A small servo motor drives a robot's wrist through a toothed belt. This part carries the motor in the forearm's fork and lets the belt be tightened. The datum is the motor's nominal axis; x points along the belt.

- Motor: 40 mm square flange, 30 mm pilot standing 3 mm proud, four 4.5 mm through holes on a 46 mm circle at 45°. Its screws go in from the motor's side.
- Fork: a flat seat in a pocket 72 mm (x) × 64 mm, 12 mm deep, with four M4 threads at x = ±27, y = ±24 mm. The motor hangs through an opening 44 × 56 mm.
- Adjustment: at least 1 mm each way along x.
- Load: about 100 N of belt pull along x, and a 0.6 kg motor.
- Closed, dry space.
- 300 a year.

The part is a flat carrier with holes, so it is laser-cut from 4 mm mild steel and zinc plated. Because the motor's screws come from its own side, the plate must hold their threads. Four M4 holes are tapped through it, and 4 mm of steel gives nearly six turns.

The plate measures 68 × 62 mm, which leaves 2 mm each way in the pocket along the belt. Four slots, 7.5 × 4.5 mm, let it slide about 1.7 mm each way before the screws are tightened, so the slots end the travel before the pocket does. The central hole is 30.3 mm: loose enough for a laser-cut edge, and close enough to place the motor. Exact position doesn't matter, since the belt's tension sets it.

The model, in build123d:

```python
"""J5 motor plate."""

import math
from functools import cache
from typing import NamedTuple
from build123d import *

X, Y, Z = Vector(1, 0, 0), Vector(0, 1, 0), Vector(0, 0, 1)
PITCH = {2: 0.4, 3: 0.5, 4: 0.7, 5: 0.8, 6: 1, 8: 1.25, 10: 1.5, 20: 2.5}
CLEAR = {3: 3.4, 4: 4.5, 5: 5.5, 6: 6.6, 8: 9, 10: 11}


class Servo(NamedTuple):
    side: float
    pcd: float
    screw: int
    flange_t: float
    pilot_d: float
    shaft_d: float
    shaft_l: float
    key: float
    end_screw: int
    stator_l: float
    brake_l: float
    encoder_l: float
    plug_h: float
    tapped: bool = False


def evenly(n, start=0):
    return tuple(start + 360 * k / n for k in range(n))


SERVO_40 = Servo(40, 46, 4, 5, 30, 8, 25, 3, 3, 56, 26, 18, 6)
SLOT_TRAVEL = 2
J5_PLATE_T = 4
J5_PLATE_SIZE, J5_PLATE_SCREW = (68, 62), (27, 24)


def facing(way, at=(0, 0, 0)):
    """The plane through at whose normal is way."""
    return Plane(Vector(at), x_dir=Y if abs(way.X) > 0.9 else X, z_dir=way)


def polar(r, angle):
    return r * math.cos(math.radians(angle)), r * math.sin(math.radians(angle))


def ring(at, way, pcd, angles):
    return [facing(way, at).from_local_coords((*polar(pcd / 2, a), 0)) for a in angles]


def polygon(points):
    return Face(Wire.make_polygon([(x, y, 0) for x, y in points]))


class Holes(NamedTuple):
    """Holes of one size; points are their mouths, way leads out. Kinds: through, blind, tap, tap through, ream, ream through, sink."""

    points: list
    way: Vector
    d: float
    depth: float
    kind: str = "through"

    @property
    def drill(self):
        """Diameter and depth of the drilled hole."""
        if self.kind == "tap":
            return round(self.d - PITCH[self.d] + 0.001, 1), self.depth + 3 * PITCH[self.d]
        if self.kind == "tap through":
            return round(self.d - PITCH[self.d] + 0.001, 1), self.depth
        if self.kind.startswith("ream"):
            return round(self.d - (0.2 if self.d <= 13 else 0.5), 1), self.depth + 0.5 * (self.kind == "ream")
        return self.d, self.depth

    def cutters(self):
        r, (d, deep), above = self.d / 2, self.drill, 0 if self.kind == "sink" else 0.5
        end = [(d / 2, -self.depth), (d / 2, -deep), (0, -deep - 0.3 * d)] if self.kind in ("tap", "ream") else [(0, -self.depth - 0.3 * d * (self.kind == "blind"))]
        section = Plane.XZ * polygon([(0, above), (r, above), (r, -self.depth), *end])
        return [facing(self.way, p) * Solid.revolve(section, 360, Axis.Z) for p in self.points]

    def reversed(self, thickness):
        """The same through holes, seen from the other face."""
        return Holes([Vector(p) - self.way * thickness for p in self.points], -self.way, self.d, thickness)

    def screws(self, frame, grip):
        """Places of the screws that go into these holes through grip."""
        return [frame * facing(self.way, Vector(p) + self.way * grip).location for p in self.points]

    def threads(self):
        return [{"male": False, "d": self.d, "pitch": PITCH[self.d], "from": list(Vector(p)), "to": list(Vector(p) - self.way * self.depth)} for p in self.points]


def machine(*features):
    """Cuts holes and pockets into the piece that is being built."""
    for feature in features:
        add(feature.cutters(), mode=Mode.SUBTRACT)


J5_PLATE_HOLES = Holes(ring((0, 0, 0), -Z, SERVO_40.pcd, evenly(4, 45)), -Z, SERVO_40.screw, J5_PLATE_T, "tap through")


@cache
def j5_plate_blank():
    with BuildPart() as plate:
        with BuildSketch():
            RectangleRounded(*J5_PLATE_SIZE, 7)
            Circle(SERVO_40.pilot_d / 2 + 0.15, mode=Mode.SUBTRACT)
            with GridLocations(2 * J5_PLATE_SCREW[0], 2 * J5_PLATE_SCREW[1], 2, 2):  # the plate slides here to tighten the belt
                SlotOverall(CLEAR[4] + SLOT_TRAVEL + 1, CLEAR[4], mode=Mode.SUBTRACT)
        extrude(amount=J5_PLATE_T)
    return plate.part


with BuildPart() as plate:
    add(j5_plate_blank())
    machine(J5_PLATE_HOLES)

result = plate.part
```
